All distances run outward from the middle plane of a haptic arm's upper arm, along the shoulder axis.

- Job: close the left side of the arm's root, carry the arm in its shoulder bearing, and take the torque of the drive drum.
- Root: flat face at 15 mm, 72 mm across, with a 41 mm bore and four M3 threads at 30.5 mm radius, at 72°, 144°, 216° and 288°.
- Bearing: 20 × 32 × 7 mm, from 23 to 30 mm. The side plate that holds it begins at 23 mm.
- Drum: inner face at 36 mm, with a centring recess 20 mm across and 1 mm deep. It has three M3 screw holes and a slot for a 3 mm dowel, all at 7.2 mm radius; seen from outside, one screw stands at 164° and the dowel opposite it.
- Three leads pass along the axis in a row 6.0 mm wide, inside a thin sleeve.
- Torque: 3.2 N m peak from the motor, reversing. A balance spring hooked to the drum adds up to about 1.5 N m, always in the lifting direction, so the peak is 4.7 N m.
- 80 a year.

One turned piece of 6061 serves as cover, journal and drum seat, so bearing and drum share an axis cut in one chucking.

- **Root side:** a 40.97 mm pilot, 1.5 mm deep, centres the lid. The disc is 4 mm thick, so M3 countersunk heads lie flush and leave 4 mm of air to the side plate.
- **Bearing:** a 23.5 mm shoulder touches the inner ring only. The 19.98 mm journal leaves room for retaining compound.
- **Drum:** the journal runs on to 37 mm, and its last millimetre enters the drum's recess. Three M3 threads, 7 mm deep, and a tight dowel hole take the torque; at 7.2 mm radius it is 4.7 / 0.0072 = 653 N in all.
- **Leads:** the 7 mm bore holds the sleeve and the row of leads. A 1.5 mm chamfer eases its inner mouth.

In the ring behind the threads, torsion is 4,700 / 1,547 = 3 MPa. The holes are drilled in a jig, the dowel's is reamed to 2.98 mm, and the lid is anodised.

The part in FreeCAD (millimetres):

```python
"""Left lid."""

import math
import FreeCAD as App
import Part
from FreeCAD import Vector

GRIP_FIT = 0.02  # a hole that grips a ground pin or motor shaft is this much smaller
SLIP = 0.03  # play of pilots and sliding seats
LOCK = 0.02  # play of a journal or a bearing's seat, which retaining compound fills
LEAD = 0.3  # lead-in chamfer
PITCHES = {2: 0.4, 2.5: 0.45, 3: 0.5, 4: 0.7, 6: 1}
CLEARANCE = {2: 2.4, 2.5: 2.9, 3: 3.4, 4: 4.5}
SUNK_HEAD = 2.24  # ISO 10642 head, in thread diameters
BEARINGS = {6804: (20, 32, 7), 6800: (10, 19, 5), 688: (8, 16, 5), 686: (6, 13, 5), 695: (5, 13, 4), 685: (5, 11, 5), 684: (4, 9, 4)}
MAIN_SHOULDER = 23.5  # bears on the inner ring of a 6804
DRUM_Y = 36
DRUM_SCREW_R = 7.2
DRUM_DOWEL = 3
DRUM_DOWEL_IN = 5
SPRING_PHASE = -164
CHEEK_Y = 23
ROOT_R, ROOT_Y, ROOT_BORE, LID_T, LID_PILOT = 36, 15, 41, 4, 1.5
ROOT_SCREW_R, ROOT_SCREW_ANGLES = 30.5, (72, 144, 216, 288)
TRUNNION_BORE = 7
Z = Vector(0, 0, 1)


def polar(r, angle):
    return r * math.cos(math.radians(angle)), r * math.sin(math.radians(angle))


def ring_of(r, count, first=0):
    return [polar(r, first + 360 * k / count) for k in range(count)]


def bore(d, depth, along, *points):
    return [Part.makeCylinder(d / 2, depth, p, along) for p in points]


def tapped(d, depth, along, *points):
    """A blind thread, with the tap drill's hole two pitches deeper."""
    return bore(d, depth, along, *points) + bore(d - PITCHES[d], depth + 2 * PITCHES[d], along, *points)


def mouth(d, size, along, *points):
    """A 45 degree countersink on a hole of diameter d."""
    return [Part.makeCone(d / 2 + size, d / 2, size, p, along) for p in points]


def sunk(d, depth, along, *points):
    """The clearance hole of a countersunk screw."""
    return bore(CLEARANCE[d], depth, along, *points) + mouth(CLEARANCE[d], (SUNK_HEAD * d - CLEARANCE[d]) / 2, along, *points)


def section(*corners):
    """Half section of a turned piece from corners (diameter, z) or (diameter, z, chamfer)."""
    points = [Vector(c[0] / 2, 0, c[1]) for c in corners]
    path = []
    for k, (p, c) in enumerate(zip(points, corners)):
        near = (points[k - 1], points[(k + 1) % len(points)])
        path += [p + (q - p).normalize() * c[2] for q in near] if len(c) > 2 else [p]
    return Part.Face(Part.makePolygon(path + path[:1]))


def lid_outside(end):
    """Pilot, disc and trunnion of a lid of the root; z runs outward from the arm's middle."""
    d = BEARINGS[6804][0] - LOCK
    return [(ROOT_BORE - SLIP, ROOT_Y - LID_PILOT, LEAD), (ROOT_BORE - SLIP, ROOT_Y), (2 * ROOT_R, ROOT_Y), (2 * ROOT_R, ROOT_Y + LID_T, 0.5),
            (MAIN_SHOULDER, ROOT_Y + LID_T), (MAIN_SHOULDER, CHEEK_Y), (d, CHEEK_Y), (d, end, LEAD)]


end = DRUM_Y + 1
profile = section(*lid_outside(end), (TRUNNION_BORE, end, LEAD), (TRUNNION_BORE, ROOT_Y - LID_PILOT, 1.5))
lid = profile.revolve(Vector(0, 0, 0), Z, 360)

holes = sunk(3, LID_T, -Z, *[Vector(*polar(ROOT_SCREW_R, a), ROOT_Y + LID_T) for a in ROOT_SCREW_ANGLES])
holes += tapped(3, 7, -Z, *[Vector(*p, end) for p in ring_of(DRUM_SCREW_R, 3, -SPRING_PHASE)])
holes += bore(DRUM_DOWEL - GRIP_FIT, DRUM_DOWEL_IN + 2, -Z, Vector(*polar(-DRUM_SCREW_R, -SPRING_PHASE), end))
for hole in holes:
    lid = lid.cut(hole)

result = lid.removeSplitter()
Part.show(result)
```
